In a −80 °C freezer the evaporator tube is taped above the chamber's ceiling in six passes 96 mm apart, from 140 to 620 mm behind the door's sealing face, and something must carry about 33 W from the ceiling's whole area to these passes. The part lies flat on the ceiling, a 1 mm stainless sheet 902 mm wide that reaches from 3 to 661 mm and is welded round its sides and back, with a plastic frame over its first 15 mm. Three 3.2 mm rivets come up through it at 460 mm depth, at the centre and 290 mm to each side, and it must shut four 20 × 10 mm slots, long side across, centred ±395 mm across at 75 and 300 mm depth, before foam is poured on top; the yearly need is 1,500.

The stainless ceiling alone brings heat poorly to tubes 96 mm apart. A sheet of nearly pure aluminium, 0.5 mm thick, helps it. The flux is 33/(0.902 × 0.658) ≈ 56 W/m², so midway between passes the sheet is 56 × 0.048²/(2 × 220 × 0.0005) ≈ 0.6 K warmer than at the tube. The 1 mm stainless alone would be about 4.3 K warmer. At the front edge, 80 mm from the last pass, the sheet also takes in the heat of the 57 mm of bare ceiling before it, so the difference is 56 × (0.08²/2 + 0.057 × 0.08)/(220 × 0.0005) ≈ 4 K.

The sheet is 880 × 590 mm. It ends 11 mm inside the ceiling's edges at the sides and back, clear of the weld. In front it starts 60 mm behind the sealing face, which covers the front slots by 10 mm but keeps the coldest metal away from the front frame.

It is laser-cut flat, with three 3.3 mm holes for the rivets. Sheet this thin lies down well on the ceiling when it is bonded.

CAD program (FreeCAD, mm):

```python
"""Ceiling spreader. The origin is the middle of its underside, 355 mm behind the sealing face; y runs to the rear, z up."""

import FreeCAD as App
import Part
from FreeCAD import Vector

LINER_D = 660
CEILING_RIVETS = [(290 * k, 460) for k in (-1, 0, 1)]
SPREADER_T = 0.5
CEILING_SPREADER = (880, 590)


def slab(w, d, t, holes=(), hole_d=0):
    part = Part.makeBox(w, d, t, Vector(-w / 2, -d / 2, 0))
    if holes:
        part = part.cut([Part.makeCylinder(hole_d / 2, t, Vector(x, y, 0)) for x, y in holes])
    return part


CEILING_SPREADER_Y = LINER_D - 10 - CEILING_SPREADER[1] / 2

result = slab(*CEILING_SPREADER, SPREADER_T, [(x, y - CEILING_SPREADER_Y) for x, y in CEILING_RIVETS], 3.3)
Part.show(result)
```
